Please design the fixed shaft on which a drone motor's bell turns. Datum: the underside of the motor's aluminium base, z toward the propeller.

The base has an 18 mm bore, 15 mm deep. Under it the mount leaves a recess 22 mm wide and 2.7 mm deep with a ledge behind. Two 6002 bearings carry the bell; their 15 mm inner rings lie at z = 18 to 27 and 38 to 47, with a loose spacer between them. An M6 screw with a washer clamps the stack from the top. Thrust of up to 280 N pulls the shaft out of the base on upper motors and pushes it toward the mount on lower ones. Pitching adds a bending moment of 21 N m. Motors are open to rain. Volume: 1,600 a year.

Thrust comes from both sides, so I don't leave it to a press fit alone. The shaft has a head, 21.9 mm wide and 2.5 mm thick. Pulled, the head bears on the base; pushed, it meets the mount's ledge after 0.2 mm.

The seat is 18.06 mm, a 0.06 mm press in the base. Above it the shaft steps down at z = 18, and the lower bearing stands on that shoulder. The journal is 14.995 mm, so the rings slide on; they don't turn, and need no press. It ends at z = 46.7, 0.3 mm below the upper ring, so the washer clamps the rings and not the shaft.

At the shoulder, 21 N m bends the 15 mm section with 63 MPa. Type 303 stainless carries that, resists rain and turns well. Seat and journal are cut in one chucking, to run true. The M6 thread is 12 mm deep.

The part in CadQuery (millimetres):

```python
"""Motor shaft."""

import math
import cadquery as cq

PITCH = {3: 0.5, 4: 0.7, 5: 0.8, 6: 1, 8: 1.25, 10: 1.5, 16: 1}
SHAFT_D, SHAFT_SEAT, SHAFT_HEAD = 15, 18, 22
SHAFT_PRESS = 0.06
SHAFT_HEAD_T = 2.5
BEARING_W = 9
BEARING_ZS = (18, 38)
JOURNAL = SHAFT_D - 0.005
BEARING_TOP = BEARING_ZS[1] + BEARING_W
SHAFT = [
    (SHAFT_HEAD - 0.1, -SHAFT_HEAD_T),
    (SHAFT_HEAD - 0.1, 0),
    (SHAFT_SEAT + SHAFT_PRESS, 0),
    (SHAFT_SEAT + SHAFT_PRESS, 17),
    (SHAFT_SEAT - 0.6, BEARING_ZS[0]),
    (JOURNAL, BEARING_ZS[0]),
    (JOURNAL, BEARING_TOP - 0.8),
    (JOURNAL - 1, BEARING_TOP - 0.3),
]


def turned(outside):
    """Revolves a (diameter, z) profile about z."""
    points = [(0, outside[0][1])] + [(d / 2, z) for d, z in outside] + [(0, outside[-1][1])]
    return cq.Workplane("XZ").polyline(points).close().revolve(360, (0, 0, 0), (0, 1, 0))


def tap(z, d, depth):
    """Blind thread down from z: the core hole goes three pitches deeper."""
    core = d - PITCH[d]
    core_end = z - depth - 3 * PITCH[d]
    tip = core / 2 * math.tan(math.radians(20))
    return turned([(0, core_end - tip), (core, core_end), (core, z - depth), (d, z - depth), (d, z)][1:]) .union(
        cq.Workplane("XZ")
        .polyline([(0, core_end - tip), (core / 2, core_end), (0, core_end)])
        .close()
        .revolve(360, (0, 0, 0), (0, 1, 0))
    )


result = turned(SHAFT).cut(tap(SHAFT[-1][1], 6, 12))
```
